The outer end of a steering worm needs a support on a rover's aluminium beam, 12 mm thick. Take x outward from the steering axis and heights from the deck.

- The worm's axis is 8.5 high and passes 21.1 to one side of the steering axis. Its thread ends at x = 6.5; a 4 mm shank goes on to 15.8.
- A thrust bearing, 4 × 9 × 4, sits against the thread from x = 6.5 to 10.5. It passes on 330 N outward at the peak.
- A 684 bearing (4 × 9 × 4) carries up to 140 N across the shank and must take no thrust.
- A gear 33 in diameter turns about the steering axis between 4.5 and 12.5 high; a boss of the same diameter stands 2.5 high beneath it.
- The deck is free out to x = 23 and may be drilled.
- The support must come off outward and return to the same place. Dust; eight a year.

Two bearings with separate duties share one small block of 6061-T6, milled from bar. It starts at x = 9 and is 7 thick. The inner face has a recess 9.5 wide and 1.5 deep for the thrust race, loose enough that the race does not centre the worm. The outer face has the 684's press seat, 4 deep. A 1.5 mm web between them takes the thrust, and its 6 mm hole clears the shank.

The width is 13: that leaves 2 mm of wall round the seat and 0.65 to the turning gear. A toe 6.5 long and 3.5 high points outward, with one M3 screw and two 2 mm dowels. The dowels restore the position and take the push: 330 / (2 × 3.14) = 53 MPa.

The push also tips the block over its toe. Across the screw hole, bending is 330 × 6.75 = 2,230 N·mm on 19.6 mm³, or 114 MPa. It is a little more where the dowel holes begin, but still under half the alloy's yield.

The part in FreeCAD (millimetres):

```python
"""Worm pillow. A web parts the thrust bearing's recess from the radial bearing, which so carries no thrust.
Here x = 0 is the inner face, 9 outward from the steering axis; y = 0 is the worm's axis and z = 0 the deck."""

import FreeCAD as App
import Part
from FreeCAD import Vector

CLEARANCE = {2: 2.4, 2.5: 2.9, 3: 3.4, 4: 4.5}
BEARINGS = {684: (4, 9, 4), 685: (5, 11, 5), 695: (5, 13, 4), 686: (6, 13, 5), 626: (6, 19, 6), 688: (8, 16, 5), 6900: (10, 22, 6),
            6803: (17, 26, 5), 71903: (17, 30, 7), "MF106": (6, 10, 3)}
THRUST_BEARINGS = dict(Drive=(6, 12, 4.5), Steering=(4, 9, 4))
LEAD_IN = 0.3
PRESS = 0.01
SEATS = {number: (d - PRESS, wide) for number, (_, d, wide) in BEARINGS.items()}  # N7
WORM_L = 13
WORM_Z = 160.5
PILLOW_X = 9
PILLOW_W = 13
PILLOW_TOE = 6.5
PILLOW_RELIEF = 6
PILLOWS = {"Drive pillow": (5, 7, 12), "Worm pillow": (7, 3.5, 10)}  # thickness, height of the foot, length of its screw
PILLOW_SCREW = 3
PILLOW_DOWEL = (2, 16)
PILLOW_DOWEL_AT = (4.3, 4.3)
BEAM_Z = 140
BEAM_T = 12
DECK = BEAM_Z + BEAM_T
UP = Vector(0, 0, 1)
X = Vector(1, 0, 0)


def holes(shape, points, out, d, depth, lead=0):
    """Holes from their mouths at points; out is the normal of the face."""
    for p in points:
        shape = shape.cut(Part.makeCylinder(d / 2, depth, Vector(*p), -out))
        if lead:
            shape = shape.cut(Part.makeCone(d / 2 + lead, d / 2, lead, Vector(*p), -out))
    return shape


def at_z(points, z):
    return [(x, y, z) for x, y in points]


WORM_THRUST_X = WORM_L / 2 + THRUST_BEARINGS["Steering"][2]
WORM_THRUST_RECESS = THRUST_BEARINGS["Steering"][1] + 0.5  # the race floats, so that the radial bearing alone centres the worm


def pillow_holes(piece):
    """The screw and the two dowels in a pillow block's foot."""
    thick, (x, y) = PILLOWS[piece][0], PILLOW_DOWEL_AT
    return [(thick + PILLOW_SCREW, 0)], [(thick + x, s * y) for s in (1, -1)]


def pillow(piece, height):
    """A pillow block with its foot toward +x."""
    (thick, foot, _), (screw, dowels) = PILLOWS[piece], pillow_holes(piece)
    r = PILLOW_W / 2
    sides = Part.makePolygon([Vector(0, -r, height), Vector(0, -r, 0), Vector(0, r, 0), Vector(0, r, height)])
    top = Part.Arc(Vector(0, r, height), Vector(0, 0, height + r), Vector(0, -r, height)).toShape()
    side = Part.Face(Part.Wire(sides.Edges + [top]))
    shape = side.extrude(X * thick)
    shape = shape.fuse(Part.makeBox(PILLOW_TOE, PILLOW_W, foot, Vector(thick, -r, 0))).removeSplitter()
    shape = holes(shape, [(0, 0, height)], -X, PILLOW_RELIEF, thick)
    shape = holes(shape, at_z(screw, foot), UP, CLEARANCE[3], foot)
    return holes(shape, at_z(dowels, foot), UP, PILLOW_DOWEL[0], foot)


height = WORM_Z - DECK
block = pillow("Worm pillow", height)
block = holes(block, [(0, 0, height)], -X, WORM_THRUST_RECESS, WORM_THRUST_X - PILLOW_X, LEAD_IN)
block = holes(block, [(PILLOWS["Worm pillow"][0], 0, height)], X, *SEATS[684], LEAD_IN)

result = block.removeSplitter()
Part.show(result)
```
